Sixteen of these per robot, 9,600 a year, form the two forks that close under a sack of feed or flour.

Each hangs from an aluminium bar 25.4 mm thick and 76.2 high, in a hole drilled down through the bar to suit. The top of the bar is the datum. The sack's underside must lie about 170 mm below it. The two bars' middles are 515 mm apart when the forks are shut, and facing tips should then stay 70 to 100 mm apart. The forks reach between conveyor rollers of 40 mm at 70 mm pitch, so 30 mm is free and some play is needed on each side.

Sacks weigh up to 50 kg and must not be torn. If a single tine catches on a pallet board, it takes the jaw's whole closing force, 520 N along its lower leg. The dust may be damp, and the product can be food. A mill fitter should be able to replace one tine alone.

A bent round rod has no edge or weld to tear a sack, and takes one bend per piece. Stainless 304 stands damp food dust without a coating that would wear off.

The rod is 15.875 mm, which leaves 7 mm to each roller. In the catching case 520 N acts 104 mm below the bar: 54 N m, or 138 MPa, under the roughly 200 at which 304 yields.

The upright leg is 180 mm to the lower leg's middle, so the sack rests at 172. The lower leg reaches 215 mm inward, and facing tips stay 85 mm apart. The bend has a 36 mm radius. Both ends are chamfered 2 mm, to enter the bar and to slide under the sack. An M6 thread across the rod, 20 mm below its top, takes one screw through the bar, so each tine comes out by itself.

The part in CadQuery (millimetres):

```python
"""Tine."""

import cadquery as cq

TINE_D = 15.875
TINE_DROP = 180
TINE_REACH = 215
TINE_BEND = 36
TINE_TIP = 2
TINE_THREAD = 6

path = (
    cq.Workplane("YZ")
    .moveTo(0, 0)
    .lineTo(0, TINE_BEND - TINE_DROP)
    .tangentArcPoint((-TINE_BEND, -TINE_DROP), relative=False)
    .lineTo(-TINE_REACH, -TINE_DROP)
)

tine = (
    cq.Workplane("XY")
    .circle(TINE_D / 2)
    .sweep(path)
    .faces(">Z or <Y")
    .edges()
    .chamfer(TINE_TIP)
)

thread = (
    cq.Workplane("XZ", origin=(0, 0, -20))
    .circle(TINE_THREAD / 2)
    .extrude(TINE_D, both=True)
)

result = tine.cut(thread)
```
